A servo rotor spins at 3,000 rpm with rows of strong magnets round its core. A ring at each end lets the shop correct its balance by adding putty.
- Shaft seat: 16.03 mm; the ring is pressed on
- At the front, a shaft collar stands 6 mm from the core's end face, and the ring fills that space; the rear ring is the same piece
- Magnets lie between 11.55 and 14.3 mm from the axis; the rings also stop them from sliding out
- The finished rotor passes through a 30 mm stator bore
- The ring must not carry the magnets' flux from pole to pole
- Putty must be able to go in at any angle and stay there at speed
- 40,000 rings a year

Steel would short the magnets' ends, so the ring is bronze. Its shape is the same all the way through, which suits powder pressing: core rods form every hole at no extra cost, and only the bore is sized afterwards.

Twelve holes of 2.5 mm hold the putty, one every 30°. They enclose it, so it cannot fly outward. On a 22 mm circle they leave 1.75 mm of metal both to the bore and to the rim, an even wall for the press.

The outside is 28 mm. That covers all but the last 0.3 mm of the magnets' thickness, and passes the stator bore with 1 mm to spare all round. The ring is 6 mm thick, to fill the space at the collar. The 16 mm bore gives 0.03 mm of interference on the shaft.

CAD program (CadQuery, mm):

```python
"""Balance ring."""

import cadquery as cq

CORE_BORE = 16
RING_D, RING_T, RING_HOLES, RING_HOLE_D, RING_PCD = 28, 6, 12, 2.5, 22

ring = (
    cq.Workplane("XY")
    .circle(RING_D / 2)
    .circle(CORE_BORE / 2)
    .extrude(RING_T)
)

# putty goes into these holes when the rotor is balanced
holes = (
    cq.Workplane("XY")
    .polarArray(RING_PCD / 2, 0, 360, RING_HOLES)
    .circle(RING_HOLE_D / 2)
    .extrude(RING_T)
)

result = ring.cut(holes)
```
